- Carries four motor drives side by side on a frame wall, and takes their heat to the steel behind.
- Datum: wall face, on the centre line, 66 mm above the floor plate; x across, z up.
- Drives: 84 wide, 96 high, 36 deep, 0.42 kg each, on centres x = ±48 and ±144. Each has M4 fixings at z = ±54; its ears reach z = ±60.
- Wall: 10 mm steel with two 6.6 mm holes at x = ±96, z = 0. The M6 screws come through from the far side and reach 6 mm beyond the face.
- Height free: z = −66 to 71. Side walls at x = ±215.
- For service each drive lifts straight up through a gap that runs from 3 to 58 mm off the wall.
- Heat: up to 40 W from one drive; no fan.
- 300 a year.

Heat has to spread from four small backs into a large wall, so the plate is aluminium, 6061-T6, left bare. It is laser-cut and tapped.

It is 8 mm thick. That gives the M6 screws their full 6 mm of thread and the drives' M4 screws enough, all in plain through holes. Under one drive the heat meets 40 × 0.008/(167 × 0.0081) = 0.24 K across the plate, so more thickness would gain little there.

The thickness also sets the way out. The drives stand from 8 to 44 mm off the wall, inside the gap from 3 to 58, and lift clear on both sides.

The plate is 376 × 126 mm: 2 mm beyond the outer drives and 3 mm beyond their ears, and inside the free height. The two M6 threads lie in the 12 mm gaps between drives. Their screws come from behind, so no head takes up room there.

The part in build123d (millimetres):

```python
"""Heat plate, drawn lying flat: y runs up the wall, and z points off it from the wall's face."""

import math
from build123d import *

def polar(r, angle):
    return (r * math.cos(math.radians(angle)), r * math.sin(math.radians(angle)))


def pair(x, y):
    return [(x, y), (-x, y)]


EAR = 6
HEAT_PLATE = (376, 126, 8)
HEAT_SCREWS = pair(96, 0)
DRIVE_X = (144, 48, -48, -144)
DRIVE = (96, 84, 36)


def moved(points, centre, turn=0):
    c, s = polar(1, turn)
    return [(centre[0] + c * x - s * y, centre[1] + s * x + c * y) for x, y in points]


def ears(size, centre=(0, 0), turn=0):
    return moved(pair(size[0] / 2 + EAR, 0), centre, turn)


def holes(points, d, depth=None, place=Location()):
    with Locations(*[place * Location((x, y, 0)) for x, y in points]):
        Hole(d / 2, depth)


HEAT_THREADS = {4: [p for x in DRIVE_X for p in ears(DRIVE, (x, 0), 90)], 6: HEAT_SCREWS}

with BuildPart() as plate:
    with BuildSketch():
        RectangleRounded(*HEAT_PLATE[:2], 4)
    extrude(amount=HEAT_PLATE[2])
    for d, points in HEAT_THREADS.items():
        holes(points, d)

result = plate.part
```
